A cat toy's 50 mm ball drives itself round between two hubs. This frame stands still outside the ball and trails a fluffy tail. Datum: ball centre, x along the hubs, tail toward −y, z up.

- The ball spins both ways. Its flat sides lie at x = ±19.4 mm.
- Each hub has a face at x = ±19.4 mm and a 5.0 mm square key from there to ±25.4. The key's first 1.3 mm is solid and reaches up to z = 4.1. Beyond it, sprung barbs stand 0.45 mm proud toward ±y and catch at x = ±24.0.
- The frame comes off the hubs by hand for cleaning.
- Tail: a 2.8 mm cord with a 6 mm knot, pulled toward −y with 30 N; owners change it themselves.
- When the frame drops to the floor, one hub sees about 80 mN m.
- Limits: 50 mm behind the centre, 37 mm to each side.
- 200,000 a year.

The frame has to clear a spinning ball, hold 30 N and still come off by hand. A U-shaped band in moulded ABS does this. At the seam it is 2.4 mm thick and runs 1.5 mm behind the ball. It is 10 mm high at the rear and widens to 24.4 mm cheeks.

Half the pull goes to each hub. Beside the socket that gives 15 × 14.8 / 9.6 = 23 MPa, against a yield near 40 MPa.

A 10 mm boss on each cheek reaches in to the hub's face. Its keyway is 5.1 mm wide, open above over the key's root and open below over the rest, so the two mould halves form it without a slide. From 24 mm outward it widens to 7.5 mm, and the barbs catch on that step.

The cord enters the 9 mm socket through a funnel and a 3.1 mm throat, which stops the knot. Only this passage needs slides. Two eyelets flank the socket.

The model, in CadQuery:

```python
"""Yoke."""

import math
import cadquery as cq

DRAFT = 0.75
SLOPE = math.tan(math.radians(DRAFT))
SHUT_OFF = 3.0  # the lean of faces on which cavity and core shut
LEAN = math.tan(math.radians(SHUT_OFF))
LEAD_IN = 0.3
HUB_X = (14.8, 19.4)
KEY_W = 5.0
KEY_PLAY = 0.1
PRONG_X = 20.7
CATCH_X = 24.0
YOKE_R, YOKE_BORE_R, YOKE_OFFSET = 28.2, 25.8, 0.7  # at the seam; the band's centre lies behind the axis
YOKE_DRAFT_OUT, YOKE_DRAFT_IN = 2.0, 0.75
BAND_H, CHEEK_R, RIM_R, SEAM_R = 10.0, 12.2, 0.7, 0.2
CHEEK_BOSS_D, NOSE_DROP = 10.0, 0.5  # the cheek's arc is centred below the seam, for draft
BOSS_BLEND, ROOT_BLEND = 1.0, 0.8  # where the bosses meet the cheeks, and socket and eyelets the band
BARB_ROOM_W = 7.5  # over the key's root each boss is notched from above, so that its keyway needs no slide
SOCKET_D, SOCKET_END, SOCKET_EDGE, MOUTH_D = 9.0, 41.0, 0.8, 5.0
DENT_Y, DENT_X, DENT_L, DENT_W, DENT_DEPTH = (31.8, 37.2), 2.7, 3.4, 1.8, 0.4  # four recesses on the socket's underside
SOCKET_BORE, SOCKET_STEP, THROAT_D, THROAT_L = 6.2, 33.3, 3.1, 1.2
EYE_ANGLE, EYE_AT, EYE_D, EYE_HOLE, EYE_H, EYE_EDGE = 36, 30.7, 8.6, 5.4, 2.2, 0.7


def across(x):
    """The plane across the ball's axis at x; a sketch on it has the ball's y and z."""
    return cq.Workplane("YZ", origin=(x, 0, 0))


def wrap(plane, circles):
    """The outline drawn tight round circles (centre, radius) that are listed anticlockwise."""
    corners = []
    for (a, ra), (b, rb) in zip(circles, circles[1:] + circles[:1]):
        way = math.atan2(b[1] - a[1], b[0] - a[0]) - math.acos((ra - rb) / math.dist(a, b))
        corners += [(c[0] + r * math.cos(way), c[1] + r * math.sin(way)) for c, r in ((a, ra), (b, rb))]
    outline = plane.moveTo(*corners[0])
    for k in range(0, len(corners), 2):
        outline = outline.lineTo(*corners[k + 1])
        outline = outline.tangentArcPoint(corners[(k + 2) % len(corners)], relative=False)
    return outline.close()


def blended(body, fitting, radius):
    """The two as one, with a fillet where they meet."""
    old = cq.Compound.makeCompound(body.edges().vals() + fitting.edges().vals())

    def is_new(edge):
        return cq.Vertex.makeVertex(*edge.positionAt(0.5).toTuple()).distance(old) > 0.01

    return body.union(fitting).edges().filter(is_new).fillet(radius)


def keyway(x, side, grow=0.0):
    """The drafted section of a channel that holds the key and is open to that side."""
    near, far = -side * (KEY_W + KEY_PLAY) / 2, side * CHEEK_BOSS_D
    width, length = KEY_W + KEY_PLAY, abs(far - near)
    aside = width / 2 + grow * math.hypot(1, SLOPE)
    half = [(aside - grow * SLOPE, near - side * grow), (aside + (length + grow) * SLOPE, far + side * grow)]
    return across(x).polyline(half + [(-y, z) for y, z in reversed(half)]).close()


def key_step(depth):
    """The space on one side of the leaning plane on which the two parts of the keyway meet; it rises from the floor at the end of the key's root."""
    plane = cq.Plane(origin=(PRONG_X, 0, -(KEY_W + KEY_PLAY) / 2), normal=(1, 0, -LEAN))
    return cq.Workplane(plane).rect(4 * CHEEK_BOSS_D, 4 * CHEEK_BOSS_D).extrude(depth)


def key_mouth():
    """The first part of the keyway in the right cheek's boss: open above, with a floor and a lead-in."""
    lead_in = cq.Solid.makeLoft([keyway(HUB_X[1], 1, LEAD_IN).val(), keyway(HUB_X[1] + LEAD_IN, 1).val()], True)
    return (
        keyway(HUB_X[1], 1)
        .extrude(CATCH_X - HUB_X[1])
        .intersect(key_step(-2 * CHEEK_BOSS_D))
        .union(cq.Workplane(obj=lead_in))
    )


def key_tunnel():
    """The rest of it: open below, and wider at its end, where the barbs catch."""
    barb_room = wrap(
        across(CATCH_X),
        [((0, 0), BARB_ROOM_W / 2), ((0, -CHEEK_BOSS_D), BARB_ROOM_W / 2 + LEAD_IN)],
    ).extrude(YOKE_R - CATCH_X)
    cheek = (  # it ends at the cheek
        cq.Workplane("YZ", origin=(0, -YOKE_OFFSET, -CHEEK_BOSS_D))
        .polyline([
            (0, 0),
            (YOKE_BORE_R + CHEEK_BOSS_D * SLOPE / 2, 0),
            (YOKE_BORE_R - CHEEK_BOSS_D * SLOPE, 1.5 * CHEEK_BOSS_D),
            (0, 1.5 * CHEEK_BOSS_D),
        ])
        .close()
        .revolve(360, (0, 0, 0), (0, 1, 0))
    )
    return (
        keyway(HUB_X[1], -1)
        .extrude(CATCH_X - HUB_X[1])
        .intersect(key_step(2 * CHEEK_BOSS_D))
        .union(barb_room)
        .intersect(cheek)
    )


def cord_way():
    """The mouth of the tail socket, which narrows by a funnel to the throat."""
    throat, lean = -SOCKET_STEP - THROAT_L, (SOCKET_END - SOCKET_STEP) * SLOPE
    return (
        cq.Workplane("XY")
        .polyline([
            (0, -SOCKET_STEP), (0, -SOCKET_END), (MOUTH_D / 2 + LEAD_IN, -SOCKET_END), (MOUTH_D / 2, LEAD_IN - SOCKET_END),
            (MOUTH_D / 2 - lean, throat - THROAT_L), (THROAT_D / 2, throat), (THROAT_D / 2, -SOCKET_STEP),
        ])
        .close()
        .revolve(360, (0, 0, 0), (0, 1, 0))
    )


def knot_room():
    """The hole behind the throat, from the inside of the band."""
    end = 1 - YOKE_BORE_R
    wide = SOCKET_BORE / 2 + (end + SOCKET_STEP) * SLOPE
    return (
        cq.Workplane("XY")
        .polyline([(0, -SOCKET_STEP), (SOCKET_BORE / 2, -SOCKET_STEP), (wide, end), (0, end)])
        .close()
        .revolve(360, (0, 0, 0), (0, 1, 0))
    )


def socket_dents():
    core = cq.Workplane("XZ").circle(SOCKET_D / 2 - DENT_DEPTH).extrude(SOCKET_END)
    return (
        cq.Workplane("XY")
        .pushPoints([(s * DENT_X, -y) for s in (1, -1) for y in DENT_Y])
        .rect(DENT_W, DENT_L)
        .extrude(-SOCKET_D)
        .edges("|Z")
        .fillet(0.5)
        .cut(core)
    )


def half_band():
    """The band and its two round cheeks above the seam, drafted away from it."""
    high = CHEEK_R + 1
    outer, inner = YOKE_R - high * math.tan(math.radians(YOKE_DRAFT_OUT)), YOKE_BORE_R + high * math.tan(math.radians(YOKE_DRAFT_IN))
    rear = -YOKE_R - YOKE_OFFSET
    outline = wrap(
        across(-2 * YOKE_R),
        [((-NOSE_DROP, -NOSE_DROP), CHEEK_R + NOSE_DROP), ((rear - 1, 0), BAND_H / 2 - 0.5)],
    ).extrude(4 * YOKE_R)
    return (
        cq.Workplane("YZ", origin=(0, -YOKE_OFFSET, 0))
        .polyline([(YOKE_BORE_R, 0), (YOKE_R, 0), (outer, high), (inner, high)])
        .close()
        .revolve(360, (0, 0, 0), (0, 1, 0))
        .intersect(outline)
        .edges()
        .filter(lambda e: e.geomType() != "LINE" and e.BoundingBox().zmax > 1)
        .fillet(RIM_R)
    )


def eyelet():
    """A U-shaped loop whose legs stand on the band, pointing to -y."""
    leg = EYE_AT - YOKE_BORE_R - 0.5
    return (
        cq.Workplane("XY", origin=(0, 0, -EYE_H / 2))
        .moveTo(-EYE_D / 2, leg)
        .lineTo(-EYE_D / 2, 0)
        .threePointArc((0, -EYE_D / 2), (EYE_D / 2, 0))
        .lineTo(EYE_D / 2, leg)
        .lineTo(EYE_HOLE / 2, leg)
        .lineTo(EYE_HOLE / 2, 0)
        .threePointArc((0, -EYE_HOLE / 2), (-EYE_HOLE / 2, 0))
        .lineTo(-EYE_HOLE / 2, leg)
        .close()
        .extrude(EYE_H)
        .edges("not(|Z or >Y)")
        .fillet(EYE_EDGE)
    )


def seam():
    """The fine bead that the mould's parting leaves round the outside."""
    front = cq.Workplane("XY", origin=(0, CHEEK_R - 2, 0)).box(3 * YOKE_R, YOKE_R, 1, centered=(True, False, True))
    return (
        cq.Workplane("YZ", origin=(0, -YOKE_OFFSET, 0))
        .moveTo(YOKE_R - SEAM_R / 2, 0)
        .circle(SEAM_R)
        .revolve(360, (0, 0, 0), (0, 1, 0))
        .cut(front)
    )


middle, loop = (YOKE_R + YOKE_BORE_R) / 2, eyelet()
bosses = (
    across(HUB_X[1])
    .circle(CHEEK_BOSS_D / 2)
    .extrude(middle - HUB_X[1])
    .edges("<X")
    .fillet(RIM_R)
    .mirror("YZ", union=True)
    .intersect(cq.Workplane("XY").box(4 * YOKE_R, 4 * YOKE_R, CHEEK_BOSS_D, centered=(True, True, False)))
)
frame = blended(half_band(), bosses, BOSS_BLEND).mirror("XY", union=True)

fittings = (
    cq.Workplane("XZ", origin=(0, -(middle + YOKE_OFFSET - 0.2), 0))
    .circle(SOCKET_D / 2)
    .extrude(SOCKET_END - middle - YOKE_OFFSET + 0.2)
    .edges("<Y")
    .fillet(SOCKET_EDGE)
)
for angle in (EYE_ANGLE, -EYE_ANGLE):
    fittings = fittings.union(
        loop.translate((0, -EYE_AT, 0)).rotate((0, 0, 0), (0, 0, 1), angle).translate((0, -YOKE_OFFSET, 0))
    )

part = blended(frame, fittings, ROOT_BLEND).union(seam())
for hollow in (key_mouth(), key_tunnel()):
    part = part.cut(hollow).cut(hollow.mirror("YZ"))
for hollow in (cord_way(), knot_room(), socket_dents()):
    part = part.cut(hollow)

result = part
```
